The lever that turns a drone's control surface when a servo rod pushes or pulls.

- Origin on the hinge axis; x forward, y up. All sizes lie in the plane square to the hinge.
- The rod's ball link is held by an M2 screw and nut at x = 0, y = -16. The servo's own arm is 16 mm too, and both must swing 25 degrees each way.
- The control surface is hollow, with a solid wall here. A slot 2.2 mm wide passes right through it, from x = -20.1 to -6.9. Its lower face is at y = -5.7 at the slot's front and -4.9 at the rear; the upper face mirrors it.
- The rod slopes 4 degrees down toward the servo, which lies ahead. The servo's peak of 1 N m gives 62 N along the rod at mid-travel, and up to 71 N at full swing.
- It works outdoors, and must not loosen under vibration.
- We need 80 a year.

A flat lever that carries 71 N almost in its own plane can be cut from sheet. I take 2 mm aluminium 6061-T6, laser-cut, tumbled and anodised.

A 13 mm wide tongue goes up into the slot from below and is bonded there. It ends at y = 4.5, under the upper face, so nothing stands out on top. A 3 mm step behind the tongue meets the lower face and sets the depth during bonding.

The link's hole is 2.2 mm, straight below the hinge axis. With both arms at 16 mm, the surface follows the servo one to one, equally up and down.

From the hole to the surface's lower face the rod's lever is about 10.3 mm. At mid-travel the tongue's root then sees 62 x 10.3 / 56 = 11 MPa in bending, and about 14 MPa of shear because the link sits 3.5 mm to one side. With the surface fully up, the rod also loads the tongue lengthwise with 62 x tan 21° = 24 N, 13.5 mm ahead of its middle and 3.5 mm to one side. That adds 24 x 13.5 / 56 = 6 MPa, 24 x 3.5 / 8.7 = 10 MPa and 1 MPa of direct stress, 28 MPa in all. Both this and the shear are far below the yield of about 275 MPa. The thickness is therefore set by handling and by the bond, not by strength. The free corners are rounded.

CAD program (build123d, mm):

```python
"""Horn."""

import math
from build123d import *

SIDE = 445
TIP = 1097
ROOT_EDGES, TIP_EDGES = (285, -488), (-190, -622)
WING_SKIN, WING_LAND = 0.55, 0.6
FLAT_SLOPE = 0.058
SWEEP = math.degrees(math.atan((ROOT_EDGES[1] - TIP_EDGES[1]) / (TIP - SIDE)))
PANEL = FLAT_SLOPE / math.cos(math.radians(SWEEP))  # slope square to the hinge
ELEVON = 84
ELEVON_NOSE = WING_LAND + WING_SKIN + PANEL * ELEVON
LUG = 2
ARM = 16
CUT = Mode.SUBTRACT


def rounded(points):
    """A polygon whose corners (x, y, radius) are rounded."""
    with BuildSketch() as sketch:
        Polygon(*[p[:2] for p in points], align=None)
        for x, y, *radius in points:
            if radius:
                fillet(sketch.vertices().sort_by_distance((x, y, 0))[0], radius[0])
    face = sketch.face()
    return face if face.normal_at().Z > 0 else -face


HORN_TONGUE = (-20, -7)

back, front = HORN_TONGUE
with BuildPart() as part:
    with BuildSketch():
        add(rounded([(back, 4.5), (back, -ELEVON_NOSE - PANEL * back), (back - 3, -ELEVON_NOSE - PANEL * back), (back - 3, -9, 1), (0, -ARM - 6, 4), (4, -ARM - 2, 3),
                     (4, -ARM + 3, 3), (front, -ELEVON_NOSE - 1, 1), (front, 4.5)]))
        with Locations((0, -ARM)):
            Circle(1.1, mode=CUT)
    extrude(amount=LUG)

result = part.part
```
